The cleaning fan of a rice combine needs a housing that turns its draught toward the sieves. Give positions from the fan's axis.

- The fan is 336 mm across and runs at 1,330 rpm between two walls 740 apart. Air enters through both walls. The blades move rearward below the axis.
- The lower sieve lies 135 above the axis, from 310 to 1,120 behind it. The upper one lies 255 above, from 440 behind.
- Air must reach the underside of the lower sieve and the space between the two.
- A grain trough's rim lies 252 behind the axis and 54 below it; the housing must stop short of it.
- Paddy, dust and small stones may fall in.
- 200 a year, with no forming dies.

At this volume a single sheet through plate rolls is the cheapest housing, so I use one constant radius and no spiral. The inner radius of 188 leaves 20 mm round the blades, room for a small stone.

The sheet wraps 273° of the fan and leaves the side toward the sieves open. Its lower end runs on straight for 160 mm, rising at 38°. This tail aims the air: the lower half or so of the stream meets the underside of the lower sieve, a thin layer passes over its front edge into the space between the sieves, and the top rises ahead of the upper sieve. That split must be tested. The opening is about 178 high.

The tail ends roughly 10 mm short of the trough's rim. The material is 1.52 mm mild steel, 740 wide, welded to both walls, which also keep it round.

CAD program (FreeCAD, mm):

```python
"""Fan scroll. y points forward and z up; the fan's axis lies along x at y 2000, z 930, and the sieves are toward -y."""

import math
import FreeCAD as App
import Part
from FreeCAD import Vector


def span(middle, size):
    return middle - size / 2, middle + size / 2


def polar(radius, degrees, centre=(0, 0)):
    return centre[0] + radius * math.cos(math.radians(degrees)), centre[1] + radius * math.sin(math.radians(degrees))


LIGHT = 1.52
ROTOR = (-460, 1760)
THRESHER_W = 740
WALL_IN = span(ROTOR[0], THRESHER_W)
FAN = (2000, 930)
FAN_R = 168


def spot(axis, at, u, v):
    """The point (u, v) of the plane across an axis: (y, z) across x, (x, z) across y, (x, y) across z."""
    return Vector(*{"x": (at, u, v), "y": (u, at, v), "z": (u, v, at)}[axis])


def rolled(axis, ends, t, centre, radius, angles, tails=(0, 0)):
    """A sheet rolled anticlockwise to an inner radius between two angles, with a straight tail at each end."""
    at = lambda r, angle, run=0: spot(axis, min(ends), *polar(run, angle + 90, polar(r, angle, centre)))
    inner, outer = [Part.Arc(*(at(r, a) for a in (angles[0], sum(angles) / 2, angles[1]))).toShape() for r in (radius, radius + t)]
    sides = []
    for angle, run in zip(angles, (-tails[0], tails[1])):
        points = [at(radius, angle), at(radius, angle, run), at(radius + t, angle, run), at(radius + t, angle)]
        sides.append([Part.LineSegment(a, b).toShape() for a, b in zip(points, points[1:]) if (a - b).Length > 1e-6])
    profile = Part.Face(Part.Wire([inner, *sides[1], outer, *reversed(sides[0])]))
    return profile.extrude(spot(axis, abs(ends[1] - ends[0]), 0, 0))


def make_fan_scroll():
    return rolled("x", WALL_IN, LIGHT, FAN, FAN_R + 20, (-128, 145), (160, 0))


result = make_fan_scroll()
Part.show(result)
```
